Frame of a prosthetic hand. Datum: wrist axis and plug face; x to the thumb, y to the back, z to the fingers; mm.
- Wrist: face z 23; M2.5 screws at (x,y) (-7,-13.4), (1.5,-13.4), (±9,7.8); wires through the middle.
- Finger pivots (x,y,z,fan): (29,-4.5,120,3°), (9,-2.5,124,1.5°), (-11,-4,122,-1°), (-31,-6.5,118,-3.5°). Each module's foot is 15 below its pivot, with 2 mm dowels at x ±5.6, y 1.8 and a palm-side M2 screw 11.3 below, between cheeks 14.5 apart. A 15 mm motor flange hangs 10 behind.
- Thumb swivel: 14 high, centre z 47, rim radius 11, on a 3 mm pin at (15,-8); 2 mm stop pin at (15,0). A 3 × 10 roller on three 3 × 7 springs presses its rim. A Hall switch, 4 × 3 × 1.5, is glued into the upper lug's underside at (15,0).
- M2 fixings (x,z): palm cover (-1.2,92), (-19.2,73), (-14,41); shell (-20,93), (18,96), (-22.5,35) at y 7; board (-17,53.5), (4.8,31.5) at y 4.5.
- 350 N finger pull at y -40; 500 N push. 100 yearly.

The pull at the fingers acts 32 mm in front of the plate's middle, so bending decides: 350 × 32 = 11.2 N m. A 5 mm plate of 7075-T6 runs from wrist to knuckles. Lightening windows leave about 17 mm of it at the narrowest level, where the stress is about 160 MPa, a third of what the alloy takes.

At 100 a year it is milled from one piece of plate, so that wrist foot, finger seats and thumb lugs need no joints. Each seat ends in a 2.5 mm tab for the module's screw and two horns that hold the dowels beside the motor flange.

The thumb's lugs are 5 mm thick and 14.2 mm apart, 0.2 mm more than the swivel. The roller's slot and three spring bores open into that gap, whose corners are relieved for the cutter. Posts carry board and shell. The lower board post stands on a web, as no cutter passes between it and the foot.

The part in CadQuery (millimetres):

```python
"""Chassis."""

import cadquery as cq

FINGERS = {"index": (29, -4.5, 120, 3, "medium", 9), "middle": (9, -2.5, 124, 1.5, "long", 7),
           "ring": (-11, -4, 122, -1, "medium", 8), "little": (-31, -6.5, 118, -3.5, "short", 6)}
SWING_AT, THUMB_Z = (15, -8), 47
MODULE = 0.5
TEETH = 26
WORM_D = 7
CENTRES = (MODULE * TEETH + WORM_D) / 2
FOOT = -15
FLANGE_D = 15
CHEEK_GAP = 14.5
FOOT_FACE = 0
MODULE_SCREW_Z = -11.3
MODULE_PINS = ((-5.6, 1.8), (5.6, 1.8))
PIVOT_D = 3
PIN_D = 2
LIGHT_PRESS = 0.02
PIN_HOLE_D = PIN_D - LIGHT_PRESS       # reamed under size for the hardened dowel pins
PIN_LEAD_IN = 0.2
HUB_R = 11
NOTCH_DEPTH = 0.7
STOP_R = 8
ROLLER_D = 3
ROLLER_SLOT = (11.6, 3.1, 2.8)
SWING_BORE_D, SWING_SPRING_Z = ROLLER_SLOT[1], (THUMB_Z - 3.5, THUMB_Z, THUMB_Z + 3.5)
SWING_SPRING = (3, 0.6, 7, 8.2)        # outside, wire, fitted and free length: 49 N in all, which hold 0.6 N m
SHELL_SCREWS = ((-20, 93), (18, 96), (-22.5, 35))
SHELL_BOSS_Y = 7
CARRIER_SCREWS = ((-1.2, 92), (-19.2, 73), (-14, 41))
PLATE_FRONT, PLATE_BACK, PLATE_TOP, SEAT_RELIEF = -10.5, -5.5, 96, -8   # the outer seats are cut back for the palm cover's round corners
CHASSIS_FOOT, FOOT_TOP, FOOT_FRONT, FOOT_BACK, FOOT_SIDES = 23, 26.5, -16.3, 10.7, (-12, 12)
FOOT_SCREWS = ((-7, -13.4), (1.5, -13.4), (-9, 7.8), (9, 7.8))
LUG_X, LUG_Y, LUG_HEIGHT, LUG_GAP = (9, 18.5), (-11.5, 3), 5, 14.2
WINDOW_RELIEF = (1.7, 1.1)             # the cutter runs into the corners of the swivel's window: radius, and centre from the walls
TAB_WIDTH, TAB_THICKNESS, TAB_TOP, SEAT_END, POST_D, POST_THREAD, POST_WEB = CHEEK_GAP - 0.1, 2.5, -9.2, -20, 4.6, 6, 2.4
HORN = (4.2, 3.5)                      # the seat rises beside the motor flange to hold the dowels: from this x, to this y
CHASSIS_WINDOWS = ((-9.5, 72.5, 12, 31), (9.5, 76, 17, 26), (-27, 82, 7, 14), (-24.6, 62, 6.6, 12), (-7, 34.5, 10, 8))   # x, z, width, height
BOARD_Y = 4.5
BOARD_SCREWS = ((-17, 53.5), (4.8, 31.5))
BOARD_REST = 15.5
HALL = (4, 3, 1.5)
LEAD_HOLE_D = 12
LEAD_HOLE_AT = (-2.5, 1)


def block(x, y, z):
    """A box between the given pairs of coordinates."""
    return cq.Workplane("XY", origin=(x[0], y[0], z[0])).box(x[1] - x[0], y[1] - y[0], z[1] - z[0], centered=False)


def rod(d, start, way, length):
    return cq.Workplane(cq.Plane(origin=start, normal=way)).circle(d / 2).extrude(length)


def pin_hole(d, start, length):
    """A dowel's hole, with a lead-in where it starts."""
    outline = [(0, 0), (d / 2 + PIN_LEAD_IN, 0), (d / 2, PIN_LEAD_IN), (d / 2, length), (0, length)]
    return cq.Workplane("XZ").polyline(outline).close().revolve(360, (0, 0, 0), (0, 1, 0)).translate(start)


LUG_Z = [(THUMB_Z - LUG_GAP / 2 - LUG_HEIGHT, THUMB_Z - LUG_GAP / 2), (THUMB_Z + LUG_GAP / 2, THUMB_Z + LUG_GAP / 2 + LUG_HEIGHT)]
POSTS = {**dict.fromkeys(SHELL_SCREWS, SHELL_BOSS_Y), **dict.fromkeys(BOARD_SCREWS, BOARD_Y)}
WINDOW_X = SWING_AT[0] - HUB_R - 0.4
ROLLER_X = SWING_AT[0] - HUB_R + NOTCH_DEPTH - ROLLER_D / 2
SWING_SPRING_X = ROLLER_X - ROLLER_D / 2
SWING_BORE_END = SWING_SPRING_X - SWING_SPRING[2]
STOP_AT = (SWING_AT[0], SWING_AT[1] + STOP_R)
LUG_UNDERSIDE = FOOT_TOP + 1.5
SWING_HOLE_TOP = 64.5                  # through to the window above, from where the pin can be pushed out


def chassis_plate():
    """The chassis plate, with the swivel's window and lightening holes."""
    thickness = PLATE_BACK - PLATE_FRONT
    outline = [(FOOT_SIDES[0], CHASSIS_FOOT), (FOOT_SIDES[1], CHASSIS_FOOT), (FOOT_SIDES[1], LUG_UNDERSIDE), (LUG_X[1], LUG_UNDERSIDE), (LUG_X[1], LUG_Z[0][1]), (WINDOW_X, LUG_Z[0][1]),
               (WINDOW_X, LUG_Z[1][0]), (LUG_X[1], LUG_Z[1][0]), (LUG_X[1], 61), (23, 68), (23, 80), (31, 90), (31, PLATE_TOP + 3.5), (-33, PLATE_TOP + 1), (-33, 76), (-29.5, 50), (-25, 34), (-21, FOOT_TOP + 3.5), (FOOT_SIDES[0], LUG_UNDERSIDE)]
    plate = cq.Workplane("XZ", origin=(0, PLATE_BACK, 0)).polyline(outline).close().extrude(thickness)
    for x, z, width, height in CHASSIS_WINDOWS:
        plate = plate.cut(cq.Workplane("XZ", origin=(x, PLATE_BACK, z)).rect(width, height).extrude(thickness).edges("|Y").fillet(3.2))
    for side in (1, -1):
        corner = (WINDOW_X + WINDOW_RELIEF[1], PLATE_BACK, THUMB_Z + side * (LUG_GAP / 2 - WINDOW_RELIEF[1]))
        plate = plate.cut(rod(2 * WINDOW_RELIEF[0], corner, (0, -1, 0), thickness))
    return plate


chassis = chassis_plate().union(block(FOOT_SIDES, (FOOT_FRONT, FOOT_BACK), (CHASSIS_FOOT, FOOT_TOP)))
for lug_z in LUG_Z:
    chassis = chassis.union(block(LUG_X, LUG_Y, lug_z))
chassis = chassis.union(block((BOARD_REST, LUG_X[1]), (LUG_Y[1], BOARD_Y), LUG_Z[0]))   # bears the board while the plugs are pushed in

for x, y, z, fan, *_ in FINGERS.values():   # for each finger module a seat with two dowels, and a tab between the housing's cheeks
    m = cq.Location((x, y, z), (0, 1, 0), fan)
    half = TAB_WIDTH / 2
    seat = (
        block((-half, half), (PLATE_FRONT - y, CENTRES - FLANGE_D / 2), (SEAT_END, FOOT))
        .union(block((-half, -HORN[0]), (0, HORN[1]), (SEAT_END, FOOT)))
        .union(block((HORN[0], half), (0, HORN[1]), (SEAT_END, FOOT)))
        .union(block((-half, half), (PLATE_FRONT - y, PLATE_BACK - y), (SEAT_END - (8 if abs(x) < 20 else 3), SEAT_END)))
        .union(block((-half, half), (FOOT_FACE - TAB_THICKNESS, FOOT_FACE), (FOOT, TAB_TOP)))
    )
    chassis = chassis.union(cq.Workplane(obj=seat.val().moved(m)))
    holes = [rod(2.2, (0, -10, MODULE_SCREW_Z), (0, 1, 0), 20)]
    holes += [rod(PIN_HOLE_D, (*place, FOOT), (0, 0, -1), FOOT - SEAT_END + 0.6) for place in MODULE_PINS]   # no countersink passes the tab: the dowels' own chamfers lead
    for hole in holes:
        chassis = chassis.cut(cq.Workplane(obj=hole.val().moved(m)))

x, z = BOARD_SCREWS[1]
chassis = chassis.union(block((x - POST_WEB / 2, x + POST_WEB / 2), (PLATE_BACK, BOARD_Y), (FOOT_TOP, z)))   # a web, as no cutter passes between the foot and this post
for (x, z), top in POSTS.items():
    chassis = (
        chassis.union(rod(POST_D, (x, PLATE_BACK, z), (0, 1, 0), top - PLATE_BACK))
        .cut(rod(2, (x, top, z), (0, -1, 0), POST_THREAD))
        .cut(rod(1.6, (x, top, z), (0, -1, 0), POST_THREAD + 1.2))
    )
for x, z in CARRIER_SCREWS:
    chassis = chassis.cut(rod(2.4, (x, -15, z), (0, 1, 0), 15))
for x, y in FOOT_SCREWS:
    chassis = chassis.cut(rod(2.9, (x, y, CHASSIS_FOOT), (0, 0, 1), FOOT_TOP - CHASSIS_FOOT))
chassis = (
    chassis.cut(rod(LEAD_HOLE_D, (*LEAD_HOLE_AT, CHASSIS_FOOT), (0, 0, 1), FOOT_TOP - CHASSIS_FOOT))
    .cut(pin_hole(PIVOT_D - LIGHT_PRESS, (*SWING_AT, LUG_UNDERSIDE), SWING_HOLE_TOP - LUG_UNDERSIDE))
    .cut(pin_hole(PIN_HOLE_D, (*STOP_AT, LUG_Z[0][0]), LUG_HEIGHT))
)

roller_slot = cq.Workplane("YZ", origin=(WINDOW_X, SWING_AT[1], THUMB_Z)).slot2D(*ROLLER_SLOT[:2], 90).extrude(-ROLLER_SLOT[2])
chassis = chassis.cut(roller_slot)
for z in SWING_SPRING_Z:
    chassis = chassis.cut(rod(SWING_BORE_D, (WINDOW_X, SWING_AT[1], z), (-1, 0, 0), WINDOW_X - SWING_BORE_END))
chassis = chassis.cut(block((0, 30), (STOP_AT[1] - HALL[1] / 2, LUG_Y[1]), (LUG_Z[1][0], LUG_Z[1][0] + HALL[2] + 0.1)))   # the Hall switch's ledge
for sides in ((31, 40), (-40, -35)):
    chassis = chassis.cut(block(sides, (PLATE_FRONT, SEAT_RELIEF), (80, 120)))

result = chassis
```
